Please design the cover for the left end of our autosampler's main beam, an aluminium extrusion that is open at the end. Measure from the crown of its front face (y, rearward) and its underside (z, up). The end is 100 mm deep and 94 mm high. Its front is an arc of 278 mm radius, 4 mm proud at mid-height; the other sides are flat. Three screw ports for M4, threaded 11 mm deep, lie at y/z 11/7, 8/72 and 92.5/80. Inside, a metal block stands 1 mm out of the end between y 26 and 41, z 60 and 87, and must not be touched. The cover may add 12 mm to the beam's length. It carries nothing but knocks from hands, sits in a laboratory and is wiped with alcohol. We need 400 a year.

The cover follows the beam's outline, arc included, and only has to look clean and survive knocks, so I mould it in ABS with 2 mm walls. For 400 a year the tool must be simple: everything draws in one direction, with 1° of draft on the sides and no slides.

It is 10 mm thick at mid-height and falls to 8 mm at top and bottom in a shallow crown. That depth lets the M4 heads sink. Each bears on 3 mm of plastic, and even the lowest, near the thin edge, lies about 1.5 mm below the surface. M4 x 12 screws then reach 9 mm into the 11 mm threads.

Each screw has its own round boss with a 1.6 mm wall, standing on the beam's end so that tightening does not bend the crown. All three stand close to the outer wall. Round bosses alone would leave a gap at the rim of only 0.1 mm behind the one at 92.5/80 and 0.6 mm in front of the one at 11/7, and the tool's steel would be just as thin there and break. The one at 8/72 runs into the wall, with a sharp wedge of steel above and below it. So a web of plastic joins each boss to the wall, and beside the webs the steel is at least about 1.4 mm thick. The web at 11/7 also fills the whole corner below the boss, where a pin of steel about 1.5 mm thick and 6 mm tall would otherwise stand alone. The plastic in that corner is some 5 mm thick, and at the other two webs up to about 4 mm, so look there for sink marks on the first mouldings. Inside, the corners where the walls meet each other and the crown have a 1 mm radius. Those at the bosses and webs are drawn sharp, so the toolmaker should round the steel's edges there by about 0.3 mm. The hollow is more than 6 mm deep at the metal block, which needs 1 mm.

The model, in CadQuery:

```python
"""Left cap. The origin is the middle of the beam's end (y 50, z 47 in the brief); here x runs forward, y up and z outward from the beam."""

import math
import cadquery as cq

CLEARANCE = {2.5: 2.9, 3: 3.4, 4: 4.5, 5: 5.5}  # ISO 273 medium holes
COUNTERBORE = {2.5: 5.2, 3: 6.2, 4: 7.6, 5: 9.5}
BEAM_D = 100
BEAM_H = 94
BEAM_BULGE = 4
FACE_R = (BEAM_H**2 / 4 + BEAM_BULGE**2) / (2 * BEAM_BULGE)
BEAM_PORTS = [(11, 7, 45), (8, 72, 0), (92.5, 80, 180)]  # y, z and the way each opens
CAP_T, CAP_CROWN, CAP_WALL, CAP_SEAT, CAP_DRAFT = 10, 2, 2, 3, 1
CAP_FILLET = CAP_WALL / 2  # inside, where the walls meet each other and the crown
CAP_WEBS = [((0, 15.5), (0, 9.5)), ((0, 8), (67, 77)), ((92.5, 100), (76, 84))]  # y and z: plastic from each boss to the outer wall, where the tool's steel would be too thin


def beam_outside(inset=0):
    x, y = BEAM_D / 2 - inset, BEAM_H / 2 - inset
    corner = BEAM_D / 2 - FACE_R + math.sqrt((FACE_R - inset) ** 2 - y**2)
    return (
        cq.Workplane("XY")
        .moveTo(corner, -y)
        .threePointArc((x, 0), (corner, y))
        .lineTo(-x, y)
        .lineTo(-x, -y)
        .close()
    )


def crowned(section, height, inset):
    """A drafted block on a section about the origin, whose top is an arc over that height."""
    radius = (height**2 / 4 + CAP_CROWN**2) / (2 * CAP_CROWN)
    crown = (
        cq.Workplane("YZ", origin=(-BEAM_D, 0, CAP_T - radius))
        .circle(radius - inset)
        .extrude(2 * BEAM_D)
    )
    return section.extrude(CAP_T + CAP_CROWN, taper=CAP_DRAFT).intersect(crown)


def cones(points, bottom_r, top_r, height, z=0):
    return (
        cq.Workplane("XY", origin=(0, 0, z))
        .pushPoints(points)
        .eachpoint(cq.Solid.makeCone(bottom_r, top_r, height))
    )


def make_left_cap():
    """A moulded cap on z = 0, rounded inside, with a sunk boss for each screw."""
    screws = [(BEAM_D / 2 - y, z - BEAM_H / 2) for y, z, _ in BEAM_PORTS]

    room = crowned(beam_outside(CAP_WALL), BEAM_H, CAP_WALL).edges("not <Z").fillet(CAP_FILLET)
    room = room.cut(cones(screws, COUNTERBORE[4] / 2 + 1.6, COUNTERBORE[4] / 2 + 1.8, CAP_T))
    for (front, rear), (low, high) in CAP_WEBS:
        web = cq.Sketch().rect(rear - front, high - low).vertices().fillet(CAP_FILLET).reset()
        room = room.cut(
            cq.Workplane("XY", origin=(BEAM_D / 2 - (front + rear) / 2, (low + high) / 2 - BEAM_H / 2, 0))
            .placeSketch(web)
            .extrude(CAP_T, taper=-CAP_DRAFT)
        )

    return (
        crowned(beam_outside(), BEAM_H, 0)
        .cut(room)
        .cut(cones(screws, CLEARANCE[4] / 2, CLEARANCE[4] / 2 + 0.05, CAP_SEAT))
        .cut(cones(screws, COUNTERBORE[4] / 2, COUNTERBORE[4] / 2 + 0.15, CAP_T, CAP_SEAT))
    )


result = make_left_cap()
```
